Behind the front panel of a half-rack RF generator, this part ties the two side walls together, holds the mains breaker and gives both covers a front edge. Places are from the case's midline and mid-height, seen from the front.

- Side walls: their front ends have M4 threads 102.5 mm to each side, 36 mm up and down. Rails at the walls' edges leave 196 mm between them.
- Covers: they seat 40 mm above and below mid-height. Their M3 screws come at 0 and 86.5 mm to each side, 5.75 mm behind the wall ends. Conductive foam, 6 mm wide, lies along the same line.
- Breaker: 0.28 kg, centred 71.5 mm left. Its 46.7 x 38.7 mm collar points forward; its two M3 threads are 26.2 mm above and below centre.
- Air grille: centred 34.5 mm right. Four feet press on this part, 57 mm to each side and 27 mm up and down from there. Foam strips bear 32 to 36 mm above and below.
- All seams must conduct.
- Quantity: 800 a year.

One folded sheet can do all of this: a face across the wall ends, with a flange turned back under each cover. I punch it from 1.5 mm 5052 on a turret press and fold it on a brake. A conductive conversion coat keeps the seams earthed.

The flanges are 190 mm wide, so they pass between the rails with 3 mm to spare at each end. Beyond them the face runs on as lugs that lie on the wall ends. Notches 2 mm wide and 4 mm deep part each lug from the bend, so the flange folds without dragging it.

In 1.5 mm sheet an M3 thread would have only three turns. The flanges therefore have 4.2 mm holes for clinch nuts.

The air window is 106 x 64 mm. It stops short of the grille's feet, which need metal behind them, and leaves the foam its strip above and below. The breaker's window gives the collar 0.4 mm all round.

CAD program (CadQuery, mm):

```python
"""Front frame. Seen from the front, x runs right, y down and z back from the front face."""

import cadquery as cq

WIDTH, HEIGHT, DEPTH = 216, 88, 505
SIDE, MID = WIDTH / 2, HEIGHT / 2
SHEET, BEND_R = 1.5, 1.5
CLEAR = {2.5: 2.9, 3: 3.4, 4: 4.5, 5: 5.5}
CLINCH = {3: 4.2, 4: 5.4, 5: 5}  # holes for M3 and M4 nuts and M5 studs
PANEL_T = 7.5
CORNERS = [(x, v) for x in (-102.5, 102.5) for v in (-36, 36)]
OVAL_X = 34.5
BREAKER_X = -71.5
BREAKER_WINDOW = (47.5, 39.5)
BREAKER_SCREWS = [(0, -26.2), (0, 26.2)]
AIR_WINDOW = (106, 64)
WALL_FROM, WALL_TO = PANEL_T + SHEET, DEPTH - SHEET
CENTRE = (WALL_FROM + WALL_TO) / 2
STEP = 2.5
DIMPLE_XS = (-86.5, 0, 86.5)
DIMPLE_Y = 241.5
LEDGE = MID - STEP - SHEET
FLANGE, FLANGE_WIDTH, RELIEF = 13, 190, (2, 4)
FLANGE_HOLE = DEPTH - CENTRE - DIMPLE_Y
BASE = (True, True, False)


def channel(length, span, leg):
    """Sheet with a square bend at each side."""
    inside = (
        cq.Workplane("XY", origin=(0, 0, SHEET))
        .box(length, span - 2 * SHEET, leg - SHEET, centered=BASE)
        .edges("|X and <Z")
        .fillet(BEND_R)
    )
    return (
        cq.Workplane("XY")
        .box(length, span, leg, centered=BASE)
        .edges("|X and <Z")
        .fillet(BEND_R + SHEET)
        .cut(inside)
    )


def end_panel():
    """The frame before its windows and breaker holes: a flange for each cover, a lug for each wall."""
    lug = SIDE - FLANGE_WIDTH / 2 - RELIEF[0]
    plate = (
        cq.Workplane("XY")
        .box(WIDTH, 2 * (LEDGE - RELIEF[1]), SHEET, centered=BASE)
        .pushPoints([(s * (SIDE - lug / 2), 0) for s in (-1, 1)])
        .box(lug, 2 * LEDGE, SHEET, centered=BASE)
    )
    flange_holes = (
        cq.Workplane("XZ")
        .pushPoints([(x, FLANGE_HOLE) for x in DIMPLE_XS])
        .circle(CLINCH[3] / 2)
        .extrude(LEDGE, both=True)
    )
    return (
        channel(FLANGE_WIDTH, 2 * LEDGE, FLANGE)
        .union(plate)
        .pushPoints(CORNERS)
        .circle(CLEAR[4] / 2)
        .cutBlind(SHEET)
        .cut(flange_holes)
    )


result = (
    end_panel()
    .pushPoints([(OVAL_X, 0)])
    .rect(*AIR_WINDOW)
    .cutBlind(SHEET)
    .pushPoints([(BREAKER_X, 0)])
    .rect(*BREAKER_WINDOW)
    .cutBlind(SHEET)
    .pushPoints([(BREAKER_X + x, y) for x, y in BREAKER_SCREWS])
    .circle(CLEAR[3] / 2)
    .cutBlind(SHEET)
)
```
